- One piece that closes the side bore of both end blocks of a linear axis. Datum: the block's outer face, depths inward.
- Block: recess 56 mm across and 3 mm deep, then a 37 mm bore; four M4 threads on a 32 mm square in the recess, with ISO 7046 M4 x 12 countersunk screws listed for them. Nothing may stand out of the face.
- At the drive end: a 25 x 37 x 7 mm bearing starts 15.5 mm deep. It must be stopped by its outer ring only and keep some end play. Its inner ring turns.
- At the idler end: a fixed axle, 11.96 mm across, ends 34 mm from mid-belt, which is 6 mm deep here. It presses sideways with about 350 N.
- Dusty indoor hall.
- 1,200 a year, two for each axis.

Two jobs in one piece saves a second part number: the spigot's rim stops the drive bearing, and a socket in its middle holds the idler's axle.

The spigot is 36.96 mm across in the 37 mm bore and ends 15.1 mm deep, so the bearing keeps 0.4 mm of play. A 33 mm relief, 1.5 mm deep, leaves only a narrow rim, which meets the outer ring and clears the turning one.

The socket is 12 mm across and 9 mm deep. The axle bears on about 6.6 mm of it: 350 / (12 x 6.6) = 4.4 MPa, light for 6061-T6. Behind the axle's end 1.4 mm stays free, so the axle never pushes the cover off.

Spigot, rim and socket are turned in one chucking, which keeps the axle in line with the bore. The 3 mm rim fills the recess. An ISO 7046 M4 head is up to 2.7 mm high, and a plain 8.6 mm countersink has room for (8.6 - 4) / 2 = 2.3 mm, so up to 0.4 mm would be left outside. Each countersink therefore lies under a straight mouth, 8.6 mm across and 0.5 mm deep, which the 8.4 mm heads enter: 2.3 + 0.5 = 2.8 mm, so the listed screws end at least 0.1 mm below the face. A plain countersink of 9.6 mm would sink them as deep, but leave only 0.1 mm of face between it and the rim's bevel.

The model, in build123d:

```python
"""Round cover. Its spigot stops the drive hub's bearing; at the other end its socket carries the idler's axle. z = 0 is its outer face."""

from build123d import *

WIDTH = 80
LEAD_IN = 0.5  # chamfer of bores, spigots and shaft ends
FIT = 0.04  # play of a spigot, taken off its diameter
CLEAR = {3: 3.4, 4: 4.5, 5: 5.5, 6: 6.6}
COVER_D, COVER_T, COVER_HOLES, COVER_SINK = 56, 3, 32, 8.6
SINK_MOUTH = 0.5  # straight mouth over each countersink, so that ISO 7046 M4 heads end below the face
RIM_PLAY = 0.3
RIM_EDGE = 0.3
CHAMBER_FLOOR = -17
LIP_BORE = 33
HUB_BEARING = (25, 37, 7)
IDLER_BEARING = (12, 28, 8)
SHOULDER_H = 0.5
FAR_BEARING_Z = CHAMBER_FLOOR - SHOULDER_H - HUB_BEARING[2]
END_PLAY = 0.4  # left between the spigot's end and the drive bearing
COVER_RELIEF, SOCKET_DEEP = 1.5, 9


def square(a, b=None):
    """The four corners of a hole pattern."""
    return [(i * a / 2, j * (b or a) / 2) for i, j in ((1, 1), (-1, 1), (-1, -1), (1, -1))]


def turned(profile):
    """A round body about z, from the corners (diameter, z) of its half section."""
    with BuildPart() as body:
        with BuildSketch(Plane.XZ):
            Polygon(*[(d / 2, z) for d, z in profile], align=None)
        revolve(axis=Axis.Z)
    return body.part


def facing(origin, normal):
    return Plane(origin, z_dir=normal).location


COVER_L = WIDTH / 2 + FAR_BEARING_Z - END_PLAY

rim, spigot, socket, floor = COVER_D - RIM_PLAY, HUB_BEARING[1] - FIT, IDLER_BEARING[0], COVER_L - COVER_RELIEF
with BuildPart() as cover:
    add(turned([(0, 0), (rim - 2 * RIM_EDGE, 0), (rim, RIM_EDGE), (rim, COVER_T), (spigot, COVER_T), (spigot, COVER_L - LEAD_IN), (spigot - 2 * LEAD_IN, COVER_L), (LIP_BORE, COVER_L),
                (LIP_BORE, floor), (socket + 2 * LEAD_IN, floor), (socket, floor - LEAD_IN), (socket, floor - SOCKET_DEEP), (0, floor - SOCKET_DEEP)]))
    with Locations(*[facing((x, y, 0), (0, 0, -1)) for x, y in square(COVER_HOLES)]):
        CounterBoreHole(CLEAR[4] / 2, COVER_SINK / 2, SINK_MOUTH)
        with Locations((0, 0, -SINK_MOUTH)):
            CounterSinkHole(CLEAR[4] / 2, COVER_SINK / 2, counter_sink_angle=90)

result = cover.part
```
